This shell covers the electronics of a racing quadcopter and carries its radio parts. Datum: deck centre, x forward, z up.

- It fits between two side plates, 28 mm apart inside, whose top edge is an arc of 200 mm radius about (28, -160). It should lie below that edge.
- Four 5 mm rods cross it at (x, z) = (-51, 5), (45.5, 5), (-45.3, 19.7) and (32.3, 34.4) and hold it. Soft feet, 8.5 x 4.4 mm, grip the two low rods at y ±11.7.
- Camera pivot at (36, 17.5). The 14 mm lens reaches 22 mm from it and tilts from 0° to 63°; the shell stops it at both ends.
- Antenna: 17 mm across, 12 mm long, with a 5 mm stem 8 mm longer. Its outer face is centred at (-65, 20.3) and looks back, 25° upward. A cable tie secures it.
- A receiver, 18 x 11 x 3.5 mm, is taped under the roof. Its two thin aerials should point apart.
- The boards below need air.
- 400 a year.

Holder, aerial guides, rod bores and lens window all point in different directions. A mould would need several slides, too much for 400 a year, so the shell is printed in PETG. It is built on its side, so the arched wall lies within each layer and the rod bores print round.

The wall is 2.5 mm, and the roof lies 0.8 mm below the side plates' edge, which takes the scrapes there. Sleeves of 8 mm with 5.3 mm bores surround the rods, and pockets clear the feet. The shell is 27.7 mm wide, which leaves 0.3 mm of play between the side plates: at the full 28 mm, a print slightly too wide would hold them off the rods' ends.

The lens window is 16.4 mm wide. Its lower end stops the lens when level, and the upper front sleeve stops it at full tilt.

At the tail, a round holder takes the antenna in a 17.3 mm recess. Inside, a peg beside the stem gives the cable tie something to pull against. Two guides with 3 mm bores splay the aerials 32° to each side. Holder and guides don't lie below the side plates' edge: they stand up to 8 mm proud of it and must take knocks themselves. The antenna's given place forces this on the holder; the guides come out through the roof and lead the aerials past the plates' tail ends. The roof has a flat seat for the receiver's tape, six vents and a larger hole behind them. The receiver covers most of the two rear vents, which leaves the other four and the hole to vent the roof. The boards also get air from both sides, where shell and side plates are open.

CAD program (build123d, mm):

```python
"""Canopy."""

import math
from build123d import *

BAY_W = 28
CROSS_D = 5
TAIL_LOW, NOSE_LOW, TAIL_HIGH, NOSE_HIGH = CROSSES = [(-51, 5), (45.5, 5), (-45.3, 19.7), (32.3, 34.4)]
BACK_CENTRE, BACK_R = (28, -160), 200  # the arc of the pod's back
BROW_R, RUMP_R = 15, 16  # blends of the back into nose and tail
FOOT_STEM = (8.5, 4.4)
FOOT_STEM_Y = 11.7
PRINT_PLAY = 0.3
CANOPY_T, CANOPY_SINK = 2.5, 0.8
CANOPY_W = BAY_W  # until the sides are trimmed, as the last step: drawn narrower from the start, the shell loses its holder
CANOPY = [(-55, 1, 3), (48, 1, 3), (64.6, 19, 3.5), (58.4, 25, 6), (47, 45, 0), (-55, 45, 0)]
SLEEVE_D, SLEEVE_BLEND = 8, 1  # round each cross standoff
FOOT_ROOM = (-5.5, 10.5)  # along x, from a low standoff
VENT, VENT_PITCH = (10.5, 2.8), (17.7, 9.4)
RIB_W, RIB_H = 2.1, 0.3  # two low ribs run through the vents to the lens window
TAIL_HOLE, TAIL_HOLE_X = (9.5, 6.5), -33
LENS_WINDOW_W, LENS_WINDOW_X, LENS_SILL = 16.4, 37.6, 20.5  # width, its end in the roof, and its sill's distance from the pivot
HOLDER_D, HOLDER_ROOT_D, HOLDER_SPAN = 21, 23, (4.5, 13, 21)  # depths from the antenna's face: mouth, shoulder, root
TUBE_TIP, TUBE_RISE, TUBE_SPLAY = (-52.4, 10.1, 29.8), 24, 32  # guides for the receiver's two aerials
TUBE_D, TUBE_BORE, TUBE_L, TUBE_TIP_R = 6, 3, 16, 0.6
TAIL_BLEND = 1.5  # at the roots of the holder and the guides
CAMERA_PIVOT = (36, 17.5)
LENS_D, LENS_SPAN, LENS_MOUNT_END = 14, (14.5, 22), 9.5
ANTENNA_FACE, ANTENNA_RISE = (-65, 20.3), 25
ANTENNA_D, ANTENNA_L, ANTENNA_STEM = 17, 12, (5, 8)
TIE_SEAT = 14.5
TIE_PEG = 5.5
TIE_T = 1
TIE_HEAD = 4
RECEIVER = (18, 11, 3.5)
RECEIVER_X = -17
RECEIVER_PAD_T = 0.6
UP = (Align.CENTER, Align.CENTER, Align.MIN)


def outline(corners):
    """A closed outline through corners (x, y, radius), listed anticlockwise."""
    with BuildSketch() as sketch:
        Polygon(*[c[:2] for c in corners], align=None)
        for x, y, radius in corners:
            if radius:
                fillet(sketch.vertices().sort_by_distance((x, y, 0))[0], radius)
    return sketch.sketch


def polar(radius, angle):
    return radius * math.cos(math.radians(angle)), radius * math.sin(math.radians(angle))


def turned(section):
    """A solid of revolution about z, from its section (r, z)."""
    with BuildPart() as part:
        with BuildSketch(Plane.XZ):
            Polygon(*section, align=None)
        revolve(axis=Axis.Z)
    return part.part


def arched(corners, sink=0.0):
    """A side outline whose top is the arc of the pod's back, blended into nose and tail."""
    with BuildSketch() as sketch:
        add(outline(corners))
        with Locations(BACK_CENTRE):
            Circle(BACK_R - sink, mode=Mode.INTERSECT)
        on_back = sketch.vertices().filter_by(lambda v: abs(math.dist((v.X, v.Y), BACK_CENTRE) - BACK_R + sink) < 1e-4).sort_by(Axis.X)
        rump = on_back[0].center()
        fillet(on_back[-1], BROW_R - sink)
        fillet(sketch.vertices().sort_by_distance(rump)[0], RUMP_R - sink)
    return sketch.sketch


ANTENNA_PLANE = Plane((ANTENNA_FACE[0], 0, ANTENNA_FACE[1]), (0, 1, 0), Vector(1, 0, 0).rotate(Axis.Y, ANTENNA_RISE))
TUBE_PLANES = [Plane((TUBE_TIP[0], side * TUBE_TIP[1], TUBE_TIP[2]), z_dir=Vector(1, 0, 0).rotate(Axis.Y, TUBE_RISE).rotate(Axis.Z, -side * TUBE_SPLAY)) for side in (1, -1)]
ROOF_R = BACK_R - CANOPY_SINK - CANOPY_T
RECEIVER_SEAT = Pos(BACK_CENTRE[0], 0, BACK_CENTRE[1]) * Rot(0, math.degrees(math.asin((RECEIVER_X - BACK_CENTRE[0]) / ROOF_R)), 0) * Pos(0, 0, ROOF_R - RECEIVER_PAD_T)
PIVOT_PLACE = Pos(CAMERA_PIVOT[0], 0, CAMERA_PIVOT[1])


def lens_window():
    """The opening in nose and roof. The lens meets its lower end when level, and the upper sleeve at full tilt."""
    radius, near, far = LENS_WINDOW_W / 2, LENS_MOUNT_END, 2 * LENS_SPAN[1]
    low, centre = math.degrees(math.asin((radius - LENS_D / 2) / LENS_SILL)), LENS_WINDOW_X + radius - CAMERA_PIVOT[0]
    with BuildPart() as room:
        with BuildSketch(Plane.XZ):
            Polygon(polar(near, low), polar(far, low), (far, far), (centre, far), (centre, near), align=None)
        extrude(amount=radius, both=True)
        with BuildSketch(Plane(origin=(0, 0, 0), x_dir=(0, 1, 0), z_dir=Vector(1, 0, 0).rotate(Axis.Y, -low)).offset(near)):
            Circle(radius)
        extrude(amount=far - near)
        with Locations((centre, 0, near)):
            Cylinder(radius, far - near, align=UP)
    return room.part.moved(PIVOT_PLACE)


skin = arched(CANOPY, CANOPY_SINK)
with BuildSketch() as inside:
    add(skin)
    offset(amount=-CANOPY_T)
    Polygon((TAIL_LOW[0], -1), (NOSE_LOW[0], -1), NOSE_LOW, TAIL_LOW, align=None)  # open below
    with Locations(*CROSSES):
        Circle(SLEEVE_D / 2, mode=Mode.SUBTRACT)
    fillet(inside.vertices().filter_by(lambda v: v.Y > TAIL_LOW[1] and any(abs(math.dist((v.X, v.Y), at) - SLEEVE_D / 2) < 1e-4 for at in CROSSES)), SLEEVE_BLEND)
mouth, shoulder, root = HOLDER_SPAN
holder = turned([(0, mouth), (HOLDER_D / 2 - 0.5, mouth), (HOLDER_D / 2, mouth + 0.5), (HOLDER_ROOT_D / 2, shoulder), (HOLDER_ROOT_D / 2 - 1, root), (0, root)])
with BuildPart() as guide:
    Cylinder(TUBE_D / 2, TUBE_L + TUBE_D, align=UP)
    fillet(guide.edges().sort_by(Axis.Z)[0], TUBE_TIP_R)
with BuildPart() as canopy:
    for planes, boss in (([ANTENNA_PLANE], holder), (TUBE_PLANES, guide.part)):
        with BuildPart() as body:
            with BuildSketch(Plane.XZ):
                add(skin)
            extrude(amount=CANOPY_W / 2, both=True)
            with Locations(*planes):
                add(boss)
            fillet(body.edges(Select.NEW), TAIL_BLEND)
    with BuildSketch(*[Plane.XZ.offset(side * VENT_PITCH[1] / 2) for side in (1, -1)]):
        with Locations(BACK_CENTRE):
            Circle(BACK_R - CANOPY_SINK + RIB_H)
            Circle(ROOF_R, mode=Mode.SUBTRACT)
        with Locations((-VENT_PITCH[0], 0)):
            Rectangle(VENT_PITCH[0] + LENS_WINDOW_X + LENS_WINDOW_W / 4, BACK_R, align=Align.MIN, mode=Mode.INTERSECT)
    extrude(amount=RIB_W / 2, both=True)
    with BuildSketch(Plane.XZ):
        add(inside.sketch)
    extrude(amount=CANOPY_W, both=True, mode=Mode.SUBTRACT)
    with Locations(RECEIVER_SEAT):
        Box(RECEIVER[0], CANOPY_W, 2 * RECEIVER_PAD_T, align=UP)
    with BuildSketch(Plane.XZ):
        with Locations(*CROSSES):
            Circle((CROSS_D + PRINT_PLAY) / 2)
    extrude(amount=CANOPY_W, both=True, mode=Mode.SUBTRACT)
    with Locations(*[(x + sum(FOOT_ROOM) / 2, side * FOOT_STEM_Y, 0) for x, _ in (TAIL_LOW, NOSE_LOW) for side in (1, -1)]):
        Box(FOOT_ROOM[1] - FOOT_ROOM[0], FOOT_STEM[1] + 2 * PRINT_PLAY, TAIL_LOW[1] + FOOT_STEM[0] / 2 + 2 * PRINT_PLAY, align=UP, mode=Mode.SUBTRACT)
    with BuildSketch(Plane.XY.offset(TAIL_HIGH[1])):
        with GridLocations(*VENT_PITCH, 3, 2):
            RectangleRounded(*VENT, 0.8)
        with Locations((TAIL_HOLE_X, 0)):
            SlotOverall(*TAIL_HOLE)
    extrude(amount=TAIL_HIGH[1] + 5, mode=Mode.SUBTRACT)
    with Locations(ANTENNA_PLANE):
        Cylinder((ANTENNA_D + PRINT_PLAY) / 2, ANTENNA_L, align=UP, mode=Mode.SUBTRACT)
        Cylinder(ANTENNA_STEM[0] / 2 + PRINT_PLAY, root + 2, align=UP, mode=Mode.SUBTRACT)
    with BuildSketch(ANTENNA_PLANE.offset(TIE_SEAT)):  # a flat seat and a peg for the cable tie
        SlotCenterToCenter(2 * TIE_PEG, ANTENNA_STEM[0] + 2 * (TIE_T + 0.2))
    extrude(amount=2 * TIE_HEAD, mode=Mode.SUBTRACT)
    with BuildSketch(ANTENNA_PLANE.offset(ANTENNA_L + 0.2)):
        with Locations((-TIE_PEG, 0)):
            Circle(ANTENNA_STEM[0] / 2)
    extrude(amount=TIE_SEAT - ANTENNA_L + TIE_HEAD)
    with Locations(*TUBE_PLANES):
        Cylinder(TUBE_BORE / 2, TUBE_L + 1, align=UP, mode=Mode.SUBTRACT)
    add(lens_window(), mode=Mode.SUBTRACT)
    Box(BACK_R, CANOPY_W - PRINT_PLAY, BACK_R, mode=Mode.INTERSECT)  # so that the side plates seat on the rods' ends, not on the shell

result = canopy.part
```
